Sensors, vents, drains and hoses screw into the pipework of a cooling unit through sockets fixed to the tubes. There are 30 in each unit, so 9,000 a year.

- Tubes: 304 stainless, 76.1 x 2.6, 139.7 x 3 and 200 x 1.5, each with a 25 mm hole.
- Fittings: G1/2 male thread, reaching 12 below the socket's mouth. They seal on a flat ring, 21.5 inside and 28.6 outside.
- Probes reach 44 below the mouth and must stand at least 10 inside the tube's bore.
- Fixing the socket to its tube must not spoil the thread.
- Pressure: up to 10 bar, with water or 25% glycol.

Height is the compromise. A tall socket keeps the thread away from the weld, but draws the probe out of the flow. At 28 high, the 15 mm thread ends 13 above the tube, and a probe still stands 13 inside the bore.

I turn it from 30 mm bar in 304, to weld to the tubes without a change of metal. That leaves 4.5 of wall round the thread. Below the thread the bore narrows to 19.15 and runs straight through.

A spigot, 24.8 across and 4 long, drops into the tube's hole and locates the socket for welding. On the smallest tube the surface falls away by up to 3 under the shoulder, which the weld has to fill.

The mouth's 1 mm chamfer leaves a flat 28 across. The sealing ring overhangs it by 0.3, but its lip is at the inside, well supported.

The model, in FreeCAD:

```python
"""Boss: the socket, with Z up its axis from the shoulder that rests on the tube. The mouth is at Z = 28."""

import FreeCAD as App
import Part
from FreeCAD import Vector

G_D = 20.955
G_CORE = 19.15
BOSS_D, BOSS_H, SPIGOT, BOSS_THREAD = 30, 28, (24.8, 4), 15

bore, r, spigot = G_CORE / 2, BOSS_D / 2, SPIGOT[0] / 2

points = [
    Vector(bore, 0, -SPIGOT[1]),
    Vector(spigot, 0, -SPIGOT[1]),
    Vector(spigot, 0, 0),
    Vector(r, 0, 0),
    Vector(r, 0, BOSS_H - 1),
    Vector(r - 1, 0, BOSS_H),
    Vector(G_D / 2, 0, BOSS_H),
    Vector(G_D / 2, 0, BOSS_H - BOSS_THREAD),
    Vector(bore, 0, BOSS_H - BOSS_THREAD),
]
profile = Part.Face(Part.makePolygon(points + [points[0]]))

result = profile.revolve(Vector(0, 0, 0), Vector(0, 0, 1), 360)
Part.show(result)
```
